This bulkhead closes the nose of a petrol UAV, inside a 1 mm skin 260 mm wide and 234 high, and carries engine and nose leg; 60 a year, splashed with petrol. From the thrust line at its front face, which leans 4° forward (y left, z up), the skin runs from z -115 to 119 at the middle, with corner radii of 18 mm below and 36 above; toward the sides its top and belly close in by 1.5°, and its sides lean in by 1.1°, up and down from z 4. The bulkhead takes isolator collars of 16 mm, 4 long from each face, at ±35/±33; M4 leg screws with 9 mm washers at y ±18.5, z -22 and -100, the upper pair pulled by 860 N; 14 mm lead bushes at 62/-66, -72/34 and -92/-50; and a steering rod at 28/1, which swings between y 22 and 29 and is put in from behind with its link ends on, 10 mm wide and 10 high. It also holds 6 mm tabs at ±58/-24 (24 wide) and -54/-56 (26 high), level 3 mm floor tabs 44 wide at ±70/-85, side tabs from z 34 to 56, a 20 mm strap round a 70 mm box at -50/74, and ten cowl nuts, 4.5 x 10, in its edge: at z 67, 15, -26 and -90 on each side, and at y ±65 on top.

Everything here is a hole, a slot or a bonded tab, so I cut it by laser from plywood, which glues to the skin and the floors. The thickness is 9 mm: the two 4 mm collars then meet with 1 mm to spare, and a 4.6 mm nut hole drilled into the edge keeps about 2 mm of wood on each side. The outline stays 1.15 mm inside the skin's outer face, for skin and glue.

Collar holes are 15.8 mm, so the rubber grips. The floor meets the leaning plate 4° off square; its two slots are therefore opened to 3.8 mm for a 3 mm tab. The strap passes two slots of 9 x 22.

The upper leg screws put about 9 MPa on the wood under their washers (430 N on 48 mm²). That is high for plywood and needs a drop test. Fuel-proof varnish seals the faces, holes and cut edges before anything is bolted on. Wherever glue will go, the wood is masked, since glue on varnish holds no better than the varnish does; what is still bare once the plate is glued in is varnished then.

CAD program (build123d, mm):

```python
"""Firewall. Origin on the thrust line at the front face; x forward along the thrust line, y left, z up the plate."""

from functools import cache
from math import cos, hypot, pi, radians, sin, tan
from build123d import *

LEFT, RIGHT = 1, -1
UPPER, LOWER = 1, -1
SIDES = (LEFT, RIGHT)
BOND = 0.15  # glue line between a skin and what lies in it
PLY = 3
THICK_PLY = 6
HARD_PLY = 9
PLAY = 0.2  # of tabs and slots
LEAD_BUSH = 14
CLEAR = {2: 2.1, 2.2: 2.5, 3: 3.4, 4: 4.5, 5: 5.5, 6: 6.6, 8: 8.2}  # clearance holes
HULL_WALL = 1
HULL_W = 130  # half width at the knuckle, from the firewall to the tail cone
KNUCKLE, CORNER_R, HOOP_R = 420, 18, 36  # the hoop is the top of the hull between hatch and cowl
LEAN, CROWN = 1.1, 1.5  # degrees by which the sides lean in from the knuckle, and top and belly fall away from the seam
HULL_TAIL = -1600
HULL_JOINT = -560
HULL_NOSE = 450
DARTS = {LOWER: -323, UPPER: -129}
HATCH_X = (20, 394)
HATCH = [(HATCH_X[0], 601, CORNER_R), (100, 587, 28), (200, 569, 34), (HATCH_X[1], 539.5, HOOP_R)]  # x, top, corner radius
HULL = {  # x and size, straight from each to the next
    "half width": [(HULL_TAIL, 37), (HULL_JOINT, HULL_W), (HULL_NOSE, HULL_W)],
    "belly": [(HULL_TAIL, 488), (HULL_JOINT, 313), (DARTS[LOWER], 295), (HULL_NOSE, 301)],
    "top": [(HULL_TAIL, 546), (HULL_JOINT, 608), (DARTS[UPPER], 618), HATCH[0][:2], HATCH[-1][:2], (HULL_NOSE, 531)],
    "knuckle": [(HULL_TAIL, 515), (HULL_JOINT, KNUCKLE), (HULL_NOSE, KNUCKLE)],
}
FLOOR_Z = 330
SILL_TAB = (34, 56)
FLOOR_TAB = (70, 44)
STRAP_W = 20
DOWN_THRUST = 4
NOSE = Location((420, 0, 416), (0, DOWN_THRUST, 0))
COWL_SPLIT = -3
COWL = [  # x, half width, top, bottom, upper and lower corner radius, swell of the cheeks, degrees by which the sides lean in
    (-30, 132.5, 124.5, -131, 37, 20, 0, 1.65),
    (3, 132.5, 121.5, -130, 37, 20, 0, 1.65),
    (30, 130, 119, -128, 42, 22, 4, 1.65),
    (72, 124, 116, -126, 48, 24, 20, 1.65),
    (130, 115, 112, -122, 54, 28, 42, 1.65),
    (185, 106, 106, -118, 56, 30, 52, 1.65),
    (225, 95, 96, -114, 54, 32, 49, 1.65),
    (255, 82, 80, -94, 48, 40, 39, 2.5),
    (273, 67, 63, -68, 44, 44, 28, 6),
    (282, 53, 50, -52, 42, 42, 10, 7),
    (286, 43, 43, -43, 41, 36, 0, 7),
    (289, 36, 38, -38, 35, 31, -7, 7),
]
CHEEK = {UPPER: (63, 7), LOWER: (53, 4)}  # height at which a cheek has half its swell, and how square its shoulder is
COWL_SCREWS, COWL_TOP_SCREW = (67, 15, -26, -90), (-3.7, 65)  # into nuts in the firewall's edge
COWL_NUT, COWL_NUT_HOLE = (4.5, 10, 8, 0.6), 4.6  # shank, length, head, its thickness
MOUNT_HOLES = (70, 66)
CYLINDER_X = 182
THROTTLE_Z = -60
THROTTLE_Y = -24
THROTTLE_ARM = 18
THROTTLE_SERVO_X = 52
THROTTLE_TONGUE = 26
RUBBER_COLLAR = (16, 4)
IGNITION, IGNITION_Y, IGNITION_Z = (26, 70, 40), -50, 74
SERVO_ARM = 22
SERVO_ARM_Z = (14, 17)
BALL_NECK = 5
ROD_L = 71  # ball to ball, for ailerons, rudders and steering
LEG_X = 14
BLOCK_Z = (-100, -22)
BLOCK_T = 12
BLOCK_BOLTS = 37
BUSH = (19, 22, 2)
TILLER = 30
TILLER_T = 10
TILLER_ANGLE = 20


def read(rows, x):
    """The row at x, on a smooth curve through the rows that never overshoots them."""
    k = min(max(sum(r[0] <= x for r in rows) - 1, 0), len(rows) - 2)
    rate = lambda i, c: (rows[i + 1][c] - rows[i][c]) / (rows[i + 1][0] - rows[i][0])

    def slope(i, c):
        p, q = rate(max(i - 1, 0), c), rate(min(i, len(rows) - 2), c)
        return 2 * p * q / (p + q) if p * q > 0 else 0

    h = rows[k + 1][0] - rows[k][0]
    t = (x - rows[k][0]) / h
    return [(1 + 2 * t) * (1 - t) ** 2 * rows[k][c] + t * (1 - t) ** 2 * h * slope(k, c) + t * t * (3 - 2 * t) * rows[k + 1][c] + t * t * (t - 1) * h * slope(k + 1, c) for c in range(1, len(rows[0]))]


def straight(points, x):
    """The size at x, on straight lines through the points."""
    k = min(max(sum(p[0] <= x for p in points) - 1, 0), len(points) - 2)
    (x0, a), (x1, b) = points[k:k + 2]
    return a + (b - a) * (x - x0) / (x1 - x0)


def halve(test, low, high):
    """The value between low and high at which test stops being true."""
    for _ in range(40):
        low, high = ((low + high) / 2, high) if test((low + high) / 2) else (low, (low + high) / 2)
    return low


def lines(*points):
    return [Edge.make_line(a, b) for a, b in zip(points, points[1:])]


def hatch_row(x):
    """Half width, belly, top, knuckle, upper and lower corner radius."""
    top, r = read(HATCH, x)
    return HULL_W, straight(HULL["belly"], x), top, KNUCKLE, r, CORNER_R


def hull_row(x):
    """The same anywhere along the fuselage."""
    if HATCH_X[0] < x < HATCH_X[1]:
        return hatch_row(x)
    return *[straight(line, x) for line in HULL.values()], CORNER_R if x <= HATCH_X[0] else HOOP_R, CORNER_R


def hull_points(row, inset):
    """(y, z) round the left half of a section: keel, lower corner (3), knuckle, upper corner (3), top seam."""
    w, belly, top, knuckle, r_top, r_low = row
    lean, crown, halves = radians(LEAN), radians(CROWN), []
    for way, edge, r in ((LOWER, belly, r_low), (UPPER, top, r_top)):
        reach = abs(edge - knuckle) - r / cos(crown)
        y = (w - r / cos(lean) - reach * tan(lean)) / (1 - tan(lean) * tan(crown))
        z = knuckle + way * (reach - y * tan(crown))
        halves.append([(y + (r - inset) * cos(a), z + way * (r - inset) * sin(a)) for a in (lean, pi / 4, pi / 2 - crown)] + [(0, edge - way * inset / cos(crown))])
    return [*halves[0][::-1], (w - inset / cos(lean), knuckle), *halves[1]]


def hull_room(x0, x1):
    """The section that fits inside the skins all the way from x0 to x1."""
    a, b = hull_row(x0), hull_row(x1)
    return min(a[0], b[0]), max(a[1], b[1]), min(a[2], b[2]), (a[3] + b[3]) / 2, max(a[4], b[4]), max(a[5], b[5])


def hull_face(half):
    """A whole section, flat, from the points of its left half."""
    edges = []
    for side in SIDES:
        p = [Vector(side * y, z) for y, z in half]
        edges += [*lines(p[0], p[1]), Edge.make_three_point_arc(*p[1:4]), *lines(*p[3:6]), Edge.make_three_point_arc(*p[5:8]), *lines(p[7], p[8])]
    return Face(Wire(edges))


def side_y(z, inset=0):
    """The flat side of the fuselage at height z."""
    return HULL_W - abs(z - KNUCKLE) * tan(radians(LEAN)) - inset


@cache
def cowl_point(x, angle, way):
    """The cowl's outside at x, at an angle from the left end of the split."""
    w, top, bottom, r_top, r_low, swell, lean = read(COWL, x)
    high, r = (top - COWL_SPLIT, r_top) if way == UPPER else (COWL_SPLIT - bottom, r_low)

    def inside(d):
        y, z = d * abs(cos(angle)), d * sin(angle)
        y, z = y + z * tan(radians(lean)) - w + r, z + y * tan(radians(CROWN)) - high + r
        return hypot(max(y, 0), max(z, 0)) < r

    d = halve(inside, 0, 300)
    shoulder, power = CHEEK[way]
    return Vector(x, d * cos(angle) * (1 + swell / w / (1 + abs(d * sin(angle) / shoulder) ** power)), COWL_SPLIT + way * d * sin(angle))


def cowl_normal(x, angle, way):
    along = cowl_point(x + 0.2, angle, way) - cowl_point(x - 0.2, angle, way)
    across = cowl_point(x, min(angle + 0.02, pi), way) - cowl_point(x, max(angle - 0.02, 0), way)
    return across.cross(along).normalized() * way


def cowl_at(x, z=None, y=None):
    """Point and normal on the cowl's left side at height z, or on its top at y."""
    way = LOWER if z is not None and z < COWL_SPLIT else UPPER
    angle = halve(lambda a: cowl_point(x, a, way).Y > y if z is None else way * (cowl_point(x, a, way).Z - z) < 0, 0, pi / 2)
    return cowl_point(x, angle, way), cowl_normal(x, angle, way)


def frame(origin, z=(0, 0, 1), x=None):
    """A place whose z is given; x is squared up to it."""
    z = Vector(z).normalized()
    return Plane(origin, x_dir=x and Vector(x) - z * Vector(x).dot(z), z_dir=z).location


def across(at, side=RIGHT, flip="y"):
    """The place on the right that answers to one on the left, for a piece that is symmetric across its own flip axis."""
    if side == LEFT:
        return at
    plane, twin = Plane(at), lambda v: Vector(v.X, -v.Y, v.Z)
    return frame(twin(plane.origin), twin(plane.z_dir) * (-1 if flip == "z" else 1), twin(plane.x_dir) * (-1 if flip == "x" else 1))


def both(places, flip="y"):
    return [across(at, side, flip) for side in SIDES for at in places]


def spot(at, x=0, y=0, z=0):
    return (at * Pos(x, y, z)).position


def grid(dx, dy):
    return [(x, y) for x in (-dx / 2, dx / 2) for y in (-dy / 2, dy / 2)]


FORWARD = frame((0, 0, 0), (1, 0, 0), (0, 1, 0))  # z forward, x to the left, y up
OUTBOARD = frame((0, 0, 0), (0, 1, 0), (1, 0, 0))  # z to the left, x forward
COWL_FIXINGS = [frame(p + n * 0.1, n, (1, 0, 0)) for p, n in (*[cowl_at(-HARD_PLY / 2, z) for z in COWL_SCREWS], cowl_at(COWL_TOP_SCREW[0], y=COWL_TOP_SCREW[1]))]
MOUNTS = [Pos(0, y, z) * FORWARD for y, z in grid(*MOUNT_HOLES)]
TILLER_Z = BLOCK_Z[1] + BLOCK_T / 2 + BUSH[2] + 0.2
TILLER_TIP = (TILLER * sin(radians(TILLER_ANGLE)), TILLER * cos(radians(TILLER_ANGLE)))
BLOCK_FIXINGS = [Pos(0, side * BLOCK_BOLTS / 2, z) * FORWARD for z in BLOCK_Z for side in SIDES]
BALL_Z = SERVO_ARM_Z[1] + BALL_NECK
TILLER_BALL = Pos(LEG_X + TILLER_TIP[0], TILLER_TIP[1], TILLER_Z + TILLER_T + BALL_NECK)
STEERING_SERVO = TILLER_BALL * Pos(-ROD_L, -SERVO_ARM, -BALL_Z)
SHELF_Z, SHELF_Y, SHELF_TONGUE = STEERING_SERVO.position.Z, 70, 24
THROTTLE = Pos(CYLINDER_X, THROTTLE_Y, THROTTLE_Z) * frame((0, 0, 0), (0, -1, 0), (0, 0, -1))
THROTTLE_BALL = THROTTLE * Pos(THROTTLE_ARM, 0, BALL_NECK)
THROTTLE_SERVO = Pos(THROTTLE_SERVO_X, THROTTLE_BALL.position.Y - BALL_Z, THROTTLE_BALL.position.Z + SERVO_ARM) * OUTBOARD


def patch(x0, x1, y0, y1, r=0):
    """A rectangle between its edges, with round corners."""
    with BuildSketch() as sketch:
        with Locations(((x0 + x1) / 2, (y0 + y1) / 2)):
            RectangleRounded(abs(x1 - x0), abs(y1 - y0), r) if r else Rectangle(abs(x1 - x0), abs(y1 - y0))
    return sketch.face()


def centred(x, y, w, h, r=0):
    return patch(x - w / 2, x + w / 2, y - h / 2, y + h / 2, r)


def disc(x, y, d):
    return Face(Wire.make_circle(d / 2, Plane((x, y, 0))))


def bores(holes):
    """Drilled holes (place, diameter, depth), which enter along -z."""
    return [Solid.make_cylinder(d / 2, depth + 4, Plane(at * Pos(0, 0, -depth))) for at, d, depth in holes]


def plate(outline, thickness, cuts=(), plane=Plane.XY, middle=False, holes=()):
    """A flat piece: outline (one face or several) less cuts, on the plane or about it."""
    with BuildPart() as piece:
        with BuildSketch(plane.offset(-thickness / 2 * middle)):
            add(outline)
            if cuts:
                add(list(cuts), mode=Mode.SUBTRACT)
        extrude(amount=thickness, dir=plane.z_dir)
        if holes:
            add(bores(holes), mode=Mode.SUBTRACT)
    return piece.part


COWL_NUT_HOLES = [(at, COWL_NUT_HOLE, COWL_NUT[1] + 2) for at in both(COWL_FIXINGS)]
FUEL_WAY, IGNITION_WAY, THROTTLE_WAY = (62, -66), (-72, 34), (-92, -50)  # holes in the firewall
FLOOR_TAB_X = spot(NOSE, 0, 0, FLOOR_Z - NOSE.position.Z).X - 0.2


def sill_y(z):
    """The sill's inner face, at a height on the firewall."""
    return side_y(spot(NOSE, -HARD_PLY, 0, z).Z, HULL_WALL + BOND + PLY + 0.06)


def floor_slots():
    """In the firewall, for the payload floor's tabs."""
    low, high = (spot(NOSE.inverse(), x, 0, z).Z for x, z in ((behind_firewall(FLOOR_Z), FLOOR_Z - 0.1), (FLOOR_TAB_X, FLOOR_Z + PLY + 0.1)))
    return [centred(side * FLOOR_TAB[0], (low + high) / 2, FLOOR_TAB[1] + 3, high - low, 1.6) for side in SIDES]


def behind_firewall(z):
    """The x at which what butts on the firewall ends, at height z."""
    return NOSE.position.X - HARD_PLY / cos(radians(DOWN_THRUST)) + (z - NOSE.position.Z) * tan(radians(DOWN_THRUST)) - 0.1


row = hull_room(spot(NOSE, 0, 0, -115).X, spot(NOSE, 0, 0, 120).X)
outline = hull_face([(y, (z - NOSE.position.Z) / cos(radians(DOWN_THRUST))) for y, z in hull_points(row, HULL_WALL + BOND)])
cuts = [disc(at.position.Y, at.position.Z, RUBBER_COLLAR[0] - PLAY) for at in MOUNTS] + [disc(at.position.Y, at.position.Z, CLEAR[4]) for at in BLOCK_FIXINGS]
cuts += [centred(TILLER_BALL.position.Y - 2, TILLER_BALL.position.Z, 20, 12, 5), *[disc(*way, LEAD_BUSH) for way in (FUEL_WAY, IGNITION_WAY, THROTTLE_WAY)]]
cuts.append(centred(THROTTLE_SERVO.position.Y - THICK_PLY / 2, THROTTLE_SERVO.position.Z, THICK_PLY + 2 * PLAY, THROTTLE_TONGUE + PLAY))
for side in SIDES:
    cuts += [centred(side * (SHELF_Y - SHELF_TONGUE / 2), SHELF_Z - THICK_PLY / 2, SHELF_TONGUE + PLAY, THICK_PLY + 2 * PLAY)]
    cuts += [centred(IGNITION_Y + side * (IGNITION[1] + HARD_PLY) / 2, IGNITION_Z, HARD_PLY, STRAP_W + 2)]
    cuts += [patch(side * sill_y(SILL_TAB[1]), side * 140, SILL_TAB[0] - PLAY / 2, SILL_TAB[1] + PLAY / 2)]

result = plate(outline, HARD_PLY, cuts + floor_slots(), Plane.YZ.offset(-HARD_PLY), holes=COWL_NUT_HOLES)
```
